One of two mirror-image members that form the fixed frame of an eyelash curler. They touch on the plane y = 0. Datum: top face of the thumb grip, on that plane; z runs up the stem. Millimetres.

- Below z = 0 it is held in a plastic grip 36 long and 8.6 wide in x, which must neither turn nor pull off.
- A bracket with 1.15 inside radius clamps it from z = 13.5 to 22, about an axis at x = 0, y = -1.15.
- Its upper part is a post through (0, -16, 36), leaning 11° toward -x and ending 29.5 beyond that point.
- On the post, a jaw with a 2.6 hole slides from 10.9 to 19.6 beyond the point. A sleeve of 2.3 bore sits from 23.2 to the tip.
- Loads: 5 N across the stem, 34.4 below the bracket; 22 N up the post.
- Tears, make-up, alcohol.
- 500,000 a year, plus as many mirrored.

Sleeve, clamp and sliding hole all suit a round 2.3 mm section, so the whole leg is one S355 wire, bent on a CNC wire former and nickel-chrome plated. The post then slides in the jaw with 0.3 mm of play.

Its section modulus is 1.19 mm³. At the bracket, 5 N × 34.4 mm gives 144 MPa. At the fork, 22 N × 14.9 mm gives 275 MPa if nothing ties the post's top; both are under 355 MPa.

The fork bend has a radius of 3.5 mm and begins at z = 22.8, just above the clamp, so the bracket grips straight wire. The knee has a 9 mm radius and ends 4.5 mm up the post, well below the jaw's lowest position.

The tail runs 33 mm into the grip. Its last 3 mm are pressed to a spade 4.5 mm wide and 0.9 mm thick, which locks into the plastic. A 0.25 mm chamfer on the post's tip leads the jaw and sleeve on.

CAD program (OpenSCAD, mm):

```openscad
// Front leg.

$fn = 96;

WIRE_D = 2.3;
// where the wire is pressed flat
FLAT_T = 0.4 * WIRE_D;
FLAT_W = 1.96 * WIRE_D;
FLAT_BLEND = 1.2 * WIRE_D;
LEG_TAIL = 33;
SPADE_L = 3;
WIRE_CHAMFER = 0.25;
FORK_Z = 24.5;
FORK_R = 3.5;
KNEE_Z = 36;
KNEE_R = 9;
SPAN = 32;
POST_L = 29.5;
POST_TILT = 11;

eps = 0.01;
lap = 0.1; // degrees by which a bend runs into its straight neighbours

function unit(v) = v / norm(v);

// A point on the tilted plane of the posts.
function at_posts(y, z = 0) =
    [-z * sin(POST_TILT), y, KNEE_Z + z * cos(POST_TILT)];

// Straight wire from the origin along a direction, its far end chamfered.
module run(direction, length, d, chamfer = 0) {
    rotate([0, acos(direction.z), atan2(direction.y, direction.x)])
        hull() {
            cylinder(d = d, h = length - chamfer);
            cylinder(d = d - 2 * chamfer, h = length);
        }
}

// Wire bent from one direction to another, starting at the origin.
module bend(along, away, radius, d) {
    turn = acos(along * away);
    out = unit(along * (along * away) - away);
    axis = cross(out, along);
    centre = -out * radius;
    multmatrix([
        [out.x, along.x, axis.x, centre.x],
        [out.y, along.y, axis.y, centre.y],
        [out.z, along.z, axis.z, centre.z],
        [0, 0, 0, 1]
    ])
        rotate([0, 0, -lap])
            rotate_extrude(angle = turn + 2 * lap)
                translate([radius, 0])
                    circle(d = d);
}

// Round wire along a path: straight runs joined by tangent arcs, one radius per corner.
module rod(points, radii, d, chamfer) {
    last = len(points) - 1;
    dirs = [for (i = [1:last]) unit(points[i] - points[i - 1])];
    setbacks = [
        0,
        for (i = [1:last - 1]) radii[i - 1] * tan(acos(dirs[i - 1] * dirs[i]) / 2),
        0
    ];

    for (i = [0:last - 1])
        translate(points[i] + dirs[i] * setbacks[i])
            run(
                dirs[i],
                norm(points[i + 1] - points[i]) - setbacks[i] - setbacks[i + 1],
                d,
                i == last - 1 ? chamfer : 0
            );

    for (i = [1:last - 1])
        translate(points[i] - dirs[i - 1] * setbacks[i])
            bend(dirs[i - 1], dirs[i], radii[i - 1], d);
}

// A wire's end pressed flat, from its tip at z = 0 up to where it is round again.
module flattened(length) {
    neck = length + FLAT_BLEND;
    intersection() {
        translate([0, 0, length])
            cylinder(r1 = norm([FLAT_W, FLAT_T]) / 2, r2 = WIRE_D / 2, h = FLAT_BLEND);
        rotate([90, 0, 90])
            linear_extrude(FLAT_W, center = true)
                polygon([
                    [-FLAT_T / 2, length],
                    [FLAT_T / 2, length],
                    [WIRE_D / 2, neck],
                    [-WIRE_D / 2, neck]
                ]);
    }
    translate([-FLAT_W / 2, -FLAT_T / 2, 0])
        cube([FLAT_W, FLAT_T, length + eps]);
}

side = -1;
stem = side * WIRE_D / 2;
post = side * SPAN / 2;
tip = [0, stem, -LEG_TAIL];

union() {
    rod(
        [
            tip + [0, 0, SPADE_L + FLAT_BLEND - eps],
            [0, stem, FORK_Z],
            at_posts(post),
            at_posts(post, POST_L)
        ],
        [FORK_R, KNEE_R],
        WIRE_D,
        WIRE_CHAMFER
    );
    translate(tip)
        flattened(SPADE_L);
}
```
